- Job: anchors the stay that stops a cabinet door at 90°.
- It spans a cabinet bay behind the door opening, between two side walls of 2 mm stainless sheet, 486 mm apart inside.
- Datum: middle of that span, at the front plane of the bay.
- The stay turns and slides on an upright pin, 6 mm across and 16 long. The pin's axis is 59 mm from the datum toward the hinge side and 20 mm behind the front plane.
- The stay is 16 wide and 3 thick, and slides on this part's top face. The pin must stand 6 mm above that face.
- Load: a shove on the open door pulls the pin with 500 N, level and at 45° to the span.
- Indoors, wiped wet. 120 a year.

The bar has to hold a pin against a level pull of 500 N at 45°, so it needs its width lying flat. It is 20 wide and 10 high.

Across the span the pull is 354 N, 184 mm from one wall and 302 from the other: 354 x 184 x 302 / 486 = 40 N m at the pin if the ends only rest. The section there, less the 6 mm hole, has 649 mm³, so the stress is 62 MPa. 304 yields at about 205.

It is laser cut from 10 mm plate, 486 long, so that it fills the gap and can be welded to both walls. 304 matches them and stands the wiping.

The hole is drilled and reamed to 6 mm through the full 10 mm. A 16 mm pin pressed in flush below then stands 6 above. The flat top is the stay's slide, and nothing else is cut into it.

The model, in FreeCAD:

```python
"""Stay bar.

The origin is on the axis of the door's hinge, level with the bar's top face; x runs into the cabinet, y along the span away from the hinge, and z up.
The brief's datum, the middle of the span at the bay's front plane, is at x = 12, y = 234."""

import FreeCAD as App
import Part
from FreeCAD import Vector

SHEET = 2
BAY = 490
DOOR_W = 486
PIVOT_IN = 9
STAY_PIN = 6
STAY_ON_BAR = (32, 175)
STAY_BAR = (20, 10)

length = BAY - 2 * SHEET
corner = Vector(STAY_ON_BAR[0] - STAY_BAR[0] / 2, DOOR_W / 2 - PIVOT_IN - length / 2, -STAY_BAR[1])
bar = Part.makeBox(STAY_BAR[0], length, STAY_BAR[1], corner)
bore = Part.makeCylinder(STAY_PIN / 2, STAY_BAR[1] + 2, Vector(*STAY_ON_BAR, -STAY_BAR[1] - 1))

result = bar.cut(bore)
Part.show(result)
```
